We need the float that sits on top of a small inspection ROV and makes it just rise in fresh water. The rest of the vehicle weighs about 2.9 kg in water, and the bow needs less lift than the tail.

Datum: x forward from midway between the two upright ducts, y to port, z up from the floor.
- Two upright ducts, 88 mm outside, at x = ±155, tops at z = 195.
- Saddle pads at z = 148, at x = 73 (20 mm wide) and x = −80.
- Hull saddles, 106 mm across, axis at z = 70.
- Camera housing, 102 mm across, same axis, from x = 238; its 110 mm rim starts at x = 254.
- Lamps at y = ±112, z = 126.5: 42 mm heads from x = 147 to 171, bodies and plugs back to x = 48.
- A 15.8 mm sleeve, bonded in at x = 73, with a 19 mm screw head seated at z = 199.
- Two cable eyes, 2.5 mm shanks 16 mm long, pointing up at x = −187, y = ±42, z = 148.

Depth 50 m. 20 a year.

The float has to keep its volume at 0.5 MPa. Soft closed-cell foams shrink at that pressure, so I use rigid PVC foam of 130 kg/m³, which crushes only above 2 MPa, solid, sealed and painted. The body holds about 3.5 litres of it, which lift 3.5 × (1 − 0.13) = 3.0 kg, just over the 2.9 kg needed; a denser grade would use up that margin. Twenty a year do not repay a mould; the block is milled from above and then, in a cradle, from below.

The body is 452 mm long, 206 mm wide and reaches z = 200. It stops at x = 253, just behind the camera's rim. Bores of 89.4 mm leave 0.7 mm round each duct. The aft duct breaks out through the tail in a 40 mm notch, because the float ends level with that duct.

Underneath, ceilings at z = 148 rest on the saddle pads. Round the fore duct the hollow goes up to z = 179, which takes lift off the bow; foam stays beside the rear pad to hold up the tail. An arch of 54 mm radius clears the camera housing by 3 mm, and 26 mm vaults clear the lamp heads by over 4 mm. The sleeve's hole is 16 mm, which leaves 0.1 mm all round for glue.

CAD program (FreeCAD, mm):

```python
"""Float."""

import math

import FreeCAD as App
import Part
from FreeCAD import Vector

DUCT_X = 155  # vertical thrusters, fore and aft of the middle
POD_Y = 112
POD_Z = 82
HULL_Z = 70  # axis of hull and camera
FRONT_SADDLE_X = 73  # its pad lies under the float's sleeve and screw
CAMERA_SADDLE_X = 189
FLOAT_ROWS = [  # x, half width, bottom, top, fullness of the upper half, height of the widest line
    (-199, 27, 145, 191, 3.5, 162),
    (-192, 45, 143, 194, 4.5, 159),
    (-178, 56, 140, 195, 4.8, 155),
    (-155, 62, 134, 196, 4.4, 149),
    (-110, 73, 124, 197, 3.9, 139),
    (-50, 85, 119, 198, 3.6, 133),
    (20, 94, 121, 199, 3.8, 135),
    (90, 101, 123, 200, 4, 138),
    (150, 103, 119, 200, 3.9, 136),
    (190, 102, 110, 198, 3.2, 130),
    (218, 91, 109, 192, 3, 128),
    (238, 69, 111, 181, 2.8, 128),
    (249, 42, 115, 166, 2.6, 129),
    (253, 16, 120, 148, 2.4, 130),
]
FLOAT_BELLY = 3.6  # fullness of the lower half
FLOAT_BORE, BORE_BLEND = 89.4, 2  # the top rolls into the fore bore
TAIL_NOTCH = 40  # where the aft duct breaks out
ROOF_Z, ROOM_R = 148, 20  # where the float rests on the saddles
FLOAT_ROOMS = [  # hollows in the underside: height of the ceiling, and (x, half width) along the plan
    (126, [(-230, 44), (-140, 50), (-60, 64), (190, 64), (226, 50)]),  # over the hull
    (ROOF_Z, [(-230, 42), (-140, 48), (-106, 21), (-68, 21)]),  # round the aft duct and the rear saddle's pad: the foam beside the pad buoys up the tail's cables
    (ROOF_Z, [(62, 68), (190, 68), (224, 48)]),  # over the front saddle
    (179, [(96, 67), (188, 67), (222, 46)])]  # round the fore duct: takes lift off the bow, so that the vehicle lies level
ARCH_R, ARCH_L = 54, 80  # over the camera
SCALLOP_R, SCALLOP_FROM, SCALLOP_TO = 26, 55, 165  # over the spot lamps
POST_HOLE = 16
KNOB_H = 5
KNOB_Z = 199
KNOB_SEAT = 20
EYE_X, EYE_Y, EYE_HOLE = -187, 42, 2.6  # screw eyes for the flank cables' ties, bonded in under the tail's corners
EYE_SHANK = 16
BARREL_FRONT = 59
SPOT_D = 30
SPOT_RISE = (BARREL_FRONT + SPOT_D) / 2
SPOT_Z = POD_Z + SPOT_RISE
SADDLE_T = 10
CAMERA_X = CAMERA_SADDLE_X + SADDLE_T / 2  # back of the whole camera unit
CAMERA_SHOULDER = 44
FLANGE_X = CAMERA_X + CAMERA_SHOULDER


def spline(points, first, last):
    """A cubic spline through the points at parameters 0, 1, 2..., with the given end derivatives."""
    n = len(points) - 1
    factors, terms = [0], [first]
    for i in range(1, n):
        factors.append(1 / (4 - factors[-1]))
        terms.append(((points[i + 1] - points[i - 1]) * 3 - terms[-1]) * factors[-1])
    slopes = [last]
    for i in range(n - 1, -1, -1):
        slopes.append(terms[i] - slopes[-1] * factors[i])
    slopes = slopes[::-1]
    poles = [points[0], points[0] + first * (1 / 3)]
    for i in range(1, n):
        poles.append((points[i] + slopes[i] * (1 / 3)) * 2 - (points[i + 1] - slopes[i + 1] * (1 / 3)))
    poles += [points[n] - last * (1 / 3), points[n]]
    curve = Part.BSplineCurve()
    curve.buildFromPolesMultsKnots(poles, [4] + [1] * (n - 1) + [4], [float(k) for k in range(n + 1)], False, 3)
    return curve.toShape()


def float_section(x, half, bottom, top, fullness, widest):
    """Two half superellipses that meet at the widest line."""
    edges = []
    for high, power in ((top - widest, fullness), (bottom - widest, FLOAT_BELLY)):
        turns = [k * math.pi / 400 for k in range(401)]
        rise = [abs(math.sin(t)) ** (2 / power) if 0 < k < 400 else 0 for k, t in enumerate(turns)]
        fine = [Vector(x, half * math.copysign(abs(math.cos(t)) ** (2 / power), math.cos(t)), widest + high * r) for t, r in zip(turns, rise)]
        run = [0]
        for a, b in zip(fine, fine[1:]):
            run.append(run[-1] + (b - a).Length)
        points = [fine[0]]
        for k in range(1, 16):
            s = run[-1] * k / 16
            i = sum(r <= s for r in run) - 1
            points.append(fine[i] + (fine[i + 1] - fine[i]) * ((s - run[i]) / (run[i + 1] - run[i])))
        points.append(fine[-1])
        way = Vector(0, 0, math.copysign(run[-1] / 16, high))
        edges.append(spline(points, way, way * -1))
    return Part.Wire(edges)


def even_rows(rows, count=36):
    """Rows at even steps, on curves that pass through the given ones and never overshoot them."""
    steps = [math.hypot(b[0] - a[0], max(abs(v - u) for u, v in zip(a[1:4], b[1:4]))) for a, b in zip(rows, rows[1:])]
    rates = [[(v - u) / h for u, v in zip(a, b)] for a, b, h in zip(rows, rows[1:], steps)]
    slopes = [rates[0], *([2 * p * q / (p + q) if p * q > 0 else 0 for p, q in zip(a, b)] for a, b in zip(rates, rates[1:])), rates[-1]]
    for i in range(count):
        s, k = i * sum(steps) / (count - 1), 0
        while k < len(steps) - 1 and s > steps[k]:
            s, k = s - steps[k], k + 1
        t, h = s / steps[k], steps[k]
        yield [(1 + 2 * t) * (1 - t) ** 2 * a + t * (1 - t) ** 2 * h * p + t * t * (3 - 2 * t) * b + t * t * (t - 1) * h * q for a, b, p, q in zip(rows[k], rows[k + 1], slopes[k], slopes[k + 1])]


def float_skin():
    return Part.makeLoft([float_section(*row) for row in even_rows(FLOAT_ROWS)], True, False, False, 8)


def room_plan(side):
    corners = [Vector(x, -y, 0) for x, y in side] + [Vector(x, y, 0) for x, y in reversed(side)]
    arcs = []
    for a, b, c in zip(corners[-1:] + corners[:-1], corners, corners[1:] + corners[:1]):
        u, v = (a - b).normalize(), (c - b).normalize()
        half = u.getAngle(v) / 2
        reach = ROOM_R / math.tan(half)
        middle = b + (u + v).normalize() * (ROOM_R / math.sin(half) - ROOM_R)
        arcs.append((b + u * reach, middle, b + v * reach))
    edges = []
    for arc, following in zip(arcs, arcs[1:] + arcs[:1]):
        edges.append(Part.Arc(*arc).toShape())
        edges.append(Part.LineSegment(arc[2], following[0]).toShape())
    return Part.Face(Part.Wire(edges))


def scallop():
    """Room over a spot lamp: a round-ended vault, open below."""
    length, drop = SCALLOP_TO - SCALLOP_FROM, 30
    r, x = SCALLOP_R, length / 2
    walls = Part.makePolygon([Vector(-x, -r, 0), Vector(-x, -r, -drop), Vector(-x, r, -drop), Vector(-x, r, 0)])
    crown = Part.Arc(Vector(-x, r, 0), Vector(-x, 0, r), Vector(-x, -r, 0)).toShape()
    middle = Part.Face(Part.Wire(walls.Edges + [crown])).extrude(Vector(length, 0, 0))

    # half of the same profile, turned about the upright axis at the end
    walls = Part.makePolygon([Vector(x, 0, r), Vector(x, 0, -drop), Vector(x, -r, -drop), Vector(x, -r, 0)])
    s = r * math.sqrt(0.5)
    crown = Part.Arc(Vector(x, -r, 0), Vector(x, -s, s), Vector(x, 0, r)).toShape()
    end = Part.Face(Part.Wire(walls.Edges + [crown])).revolve(Vector(x, 0, 0), Vector(0, 0, 1), 180)
    other_end = end.rotated(Vector(0, 0, 0), Vector(0, 0, 1), 180)
    return middle.multiFuse([end, other_end]).removeSplitter()


def make_float():
    block, vault = float_skin(), scallop()
    for ceiling, side in FLOAT_ROOMS:
        block = block.cut(room_plan(side).extrude(Vector(0, 0, ceiling)))
    block = block.cut(Part.makeCylinder(ARCH_R, ARCH_L, Vector(FLANGE_X + ARCH_L / 2, 0, HULL_Z), Vector(-1, 0, 0)))
    for y in (-POD_Y, POD_Y):
        block = block.cut(vault.translated(Vector((SCALLOP_FROM + SCALLOP_TO) / 2, y, SPOT_Z)))

    top, down = KNOB_Z + KNOB_H, Vector(0, 0, -1)
    block = block.cut(Part.makeBox(20, TAIL_NOTCH, top, Vector(-DUCT_X - FLOAT_BORE / 2 - 10, -TAIL_NOTCH / 2, 0)))
    for x in (-DUCT_X, DUCT_X):
        block = block.cut(Part.makeCylinder(FLOAT_BORE / 2, top, Vector(x, 0, top), down))
    block = block.cut(Part.makeCylinder(POST_HOLE / 2, top, Vector(FRONT_SADDLE_X, 0, top), down))
    block = block.cut(Part.makeCylinder(KNOB_SEAT / 2, KNOB_H, Vector(FRONT_SADDLE_X, 0, top), down))
    for y in (-EYE_Y, EYE_Y):
        block = block.cut(Part.makeCylinder(EYE_HOLE / 2, 2 * EYE_SHANK, Vector(EYE_X, y, ROOF_Z - EYE_SHANK)))

    on_bore = lambda p: abs(math.hypot(p.x - DUCT_X, p.y) - FLOAT_BORE / 2) < 0.01 and p.z > FLOAT_ROOMS[-1][0] + 1
    return block.makeFillet(BORE_BLEND, [edge for edge in block.Edges if all(on_bore(p) for p in edge.discretize(4))])


result = make_float()
Part.show(result)
```
